A robot's wrist swings between two cheeks. On one side a reducer holds it; this part is its journal on the other side, and a drive shaft runs through it. Distances run outward along the bend axis from the wrist's centre plane, mm.

- Wrist body: 38 bore with a flat seat at 30, inside a 57 recess; four M3 threads, evenly spaced on a 47 circle.
- Support bearing 6805 (25 × 37 × 7), from 40 to 47, held in the cheek. This part must not touch its outer ring.
- The part goes in from outside, through a 56 bore in the cheek.
- Drive shaft, 8 mm, on two 688 bearings (8 × 16 × 5) at 22 to 27 and 42 to 47.
- The wrist is full of grease, which must not escape along the shaft or round the part.
- Radial load on the support bearing up to 1.4 kN.
- 1,500 a year.

Five fitted diameters must share one axis, so this is a turned part. I use C45, as the journal takes a pressed bearing ring and has a bearing seat inside it; the wall between them is only 4.5 mm.

A 38 mm spigot centres the part in the wrist, and a 55 mm flange, 5 mm thick, takes four M3 screws. A 28 mm shoulder then stops the support bearing's inner ring and stays clear of its outer one.

Inside, a bearing seat at each end guides the drive shaft. A 14 mm bore between them holds a lip seal on the shaft, and a groove on the spigot holds an O-ring, so both ways out are closed to grease.

The journal bends most at the flange: 1,400 × 8.5 = 11,900 N mm on a 28 mm section bored 14, with a modulus of 2,020 mm³, gives 6 N/mm².

The part in CadQuery (millimetres):

```python
"""Trunnion. The wrist's second journal; the cross shaft runs inside it"""

import cadquery as cq

CLEARANCE = {3: 3.4, 4: 4.5, 5: 5.5, 6: 6.6, 8: 9, 10: 11, 12: 13.5, 16: 18}
FIT = 0.04  # off a pilot's diameter
GRIP = 0.008  # of a ball bearing on its shaft
SLIP = 0.02  # of its outer ring in the housing, and of a dowel in the second piece
CORD, SQUEEZE, SEAL_GROOVE = 2, 0.4, 2.7  # O-rings
BEARINGS = {"688": (8, 16, 5), "6805": (25, 37, 7)}  # all with rubber seals
CHEEK = 47
CROSS_BEARINGS = (22, 42)
TRUNNION_BEARING = 40
TRUNNION_AT, TRUNNION_T, TRUNNION_RING_AT, CROSS_SEAL = 30, 5, 25, (8, 14, 4)
CROSS_SEAL_AT = 32
MITRE_ROOM_D = 38
EDGE, BORE_EDGE = 0.5, 0.3  # chamfers

START, BORE_END = CROSS_BEARINGS
FLANGE_END = TRUNNION_AT + TRUNNION_T
BEARING_END = START + BEARINGS["688"][2]
SEAL_END = CROSS_SEAL_AT + CROSS_SEAL[2]

# radii
pilot = (MITRE_ROOM_D - FIT) / 2
flange = 55 / 2
shoulder = 28 / 2
journal = (BEARINGS["6805"][0] + GRIP) / 2
housing = (BEARINGS["688"][1] + SLIP) / 2
seal = CROSS_SEAL[1] / 2
bore = 12 / 2

# (radius, z) lines
outside = [
    (pilot - EDGE, START), (pilot, START + EDGE), (pilot, TRUNNION_AT),
    (flange - EDGE, TRUNNION_AT), (flange, TRUNNION_AT + EDGE),
    (flange, FLANGE_END - EDGE), (flange - EDGE, FLANGE_END),
    (shoulder, FLANGE_END), (shoulder, TRUNNION_BEARING - EDGE), (shoulder - EDGE, TRUNNION_BEARING),
    (journal, TRUNNION_BEARING), (journal, CHEEK - EDGE), (journal - EDGE, CHEEK),
]
inside = [
    (housing + BORE_EDGE, START), (housing, START + BORE_EDGE), (housing, BEARING_END),
    (seal + BORE_EDGE, BEARING_END), (seal, BEARING_END + BORE_EDGE), (seal, SEAL_END),
    (bore + BORE_EDGE, SEAL_END), (bore, SEAL_END + BORE_EDGE),
    (bore, BORE_END - BORE_EDGE), (bore + BORE_EDGE, BORE_END),
    (housing, BORE_END), (housing, CHEEK - BORE_EDGE), (housing + BORE_EDGE, CHEEK),
]

trunnion = (
    cq.Workplane("XZ")
    .polyline([*outside, *inside[::-1]])
    .close()
    .revolve(360, (0, 0, 0), (0, 1, 0))
)

# For an O-ring on the spigot
seal_groove = (
    cq.Workplane("XY", origin=(0, 0, TRUNNION_RING_AT - SEAL_GROOVE / 2))
    .circle(MITRE_ROOM_D / 2 + 1)
    .circle(MITRE_ROOM_D / 2 - (CORD - SQUEEZE))
    .extrude(SEAL_GROOVE)
)

screw_holes = (
    cq.Workplane("XY", origin=(0, 0, TRUNNION_AT))
    .polarArray(47 / 2, 45, 360, 4)
    .circle(CLEARANCE[3] / 2)
    .extrude(TRUNNION_T)
)

result = trunnion.cut(seal_groove).cut(screw_holes)
```
